A gas strut that holds up a machine's front door pushes on a pin beside the door opening. The wall there is only 1.5 mm sheet steel, and this part brings the pin's load into it.

- Zero is the pin's axis. The wall is flat from 13 mm ahead of it to 43 mm behind, and far above and below.
- The pin has a 6 mm spigot, 3 mm long, and a 12 mm shoulder. It is welded on.
- The strut pulls or pushes with up to 150 N, mostly upright, 19 mm off this part's face.
- When shut, the door's folded edge reaches to 11 mm ahead of the axis, only 3 mm off the wall.
- Powder-coated together with the wall.
- Two per machine, 240 a year.

The strut runs 22 mm off the wall, 19 mm to this part's face and 3 mm through it, so 150 N loads the wall with 3.3 N m. Through the 12 mm shoulder alone, that would press on the thin wall with about 275 N at each edge. A plate 70 mm high brings it down to 47 N, and that is the whole purpose of the part.

I cut it from 3 mm DC01, which welds easily to the wall and matches the spigot's length. A 6.2 mm hole centres the pin for welding.

The plate is 44 mm deep but not symmetrical. Ahead of the axis it stops at 10 mm, which leaves 1 mm to the door's edge; behind, it runs 34 mm and stays on the flat. The corners are rounded by 4 mm. It is laser-cut without bends, tumbled, and coated after welding.

CAD program (build123d, mm):

```python
"""Strut pad."""

from build123d import *

X, Y, Z, ORIGIN = Vector(1, 0, 0), Vector(0, 1, 0), Vector(0, 0, 1), Vector()


def grid(xs, ys, zs):
    """All points with these coordinates; a single number stands for itself."""
    xs, ys, zs = (v if isinstance(v, (list, tuple)) else [v] for v in (xs, ys, zs))
    return [Vector(x, y, z) for x in xs for y in ys for z in zs]


def pair(half, middle=0):
    return (middle - half, middle + half)


HEAVY = 3.04
CUT = Mode.SUBTRACT
PLANES, AXES = {"x": Plane.YZ, "y": Plane.XZ, "z": Plane.XY}, {"x": X, "y": Y, "z": Z}


def at(point, way=Z, across=None):
    """A place whose z points along way and whose x points across."""
    if across is None:
        across = Y if abs(way.X) > 0.9 else X
    return Location(Plane(point, x_dir=across, z_dir=way))


def outline(*corners):
    """A polygon of corners (u, v), or (u, v, radius) where it is rounded."""
    with BuildSketch(mode=Mode.PRIVATE) as sketch:
        Polygon(*[c[:2] for c in corners], align=None)
        for u, v, *radius in corners:
            if radius and radius[0]:
                fillet(sketch.vertices().sort_by_distance((u, v, 0))[0], radius[0])
    return sketch.sketch


def oblong(us, vs, radius=0):
    return outline((us[0], vs[0], radius), (us[1], vs[0], radius), (us[1], vs[1], radius), (us[0], vs[1], radius))


def pad(sketch, axis, span, mode=Mode.ADD):
    """Extrudes a sketch along an axis; its u and v are the other two axes in their order."""
    extrude(Pos(AXES[axis] * min(span)) * (PLANES[axis] * sketch), abs(span[1] - span[0]), dir=AXES[axis], mode=mode)


def turned(profile, points=(ORIGIN,), way=Z, mode=Mode.ADD):
    """Revolves a closed profile of (diameter, height) or (diameter, height, radius) about way, at each point."""
    with BuildPart(mode=Mode.PRIVATE) as round_body:
        revolve(Plane.XZ * outline(*[(d / 2, *rest) for d, *rest in profile]), Axis.Z)
    with Locations(*[at(p, way) for p in points]):
        add(round_body.part, mode=mode)


def stepped(start, steps, points=(ORIGIN,), way=Z, bore=0, mode=Mode.ADD):
    """A round body from the height start through steps of (diameter, end height)."""
    heights = [start, *(end for _, end in steps)]
    corners = [(d, h) for (d, end), begin in zip(steps, heights) for h in (begin, end)]
    turned([(bore, start), *corners, (bore, heights[-1])], points, way, mode)


def rod(diameter, span, points=(ORIGIN,), way=Z, bore=0, mode=Mode.ADD):
    stepped(span[0], [(diameter, span[1])], points, way, bore, mode)


def drill(diameter, points, way, depth):
    """Holes into the face that looks along way."""
    rod(diameter, (-depth, 0), points, way, mode=CUT)


with BuildPart() as plate:
    pad(oblong((-10, 34), pair(35), 4), "x", pair(HEAVY / 2))
    drill(6.2, grid(HEAVY / 2, 0, 0), X, HEAVY)

result = plate.part
```
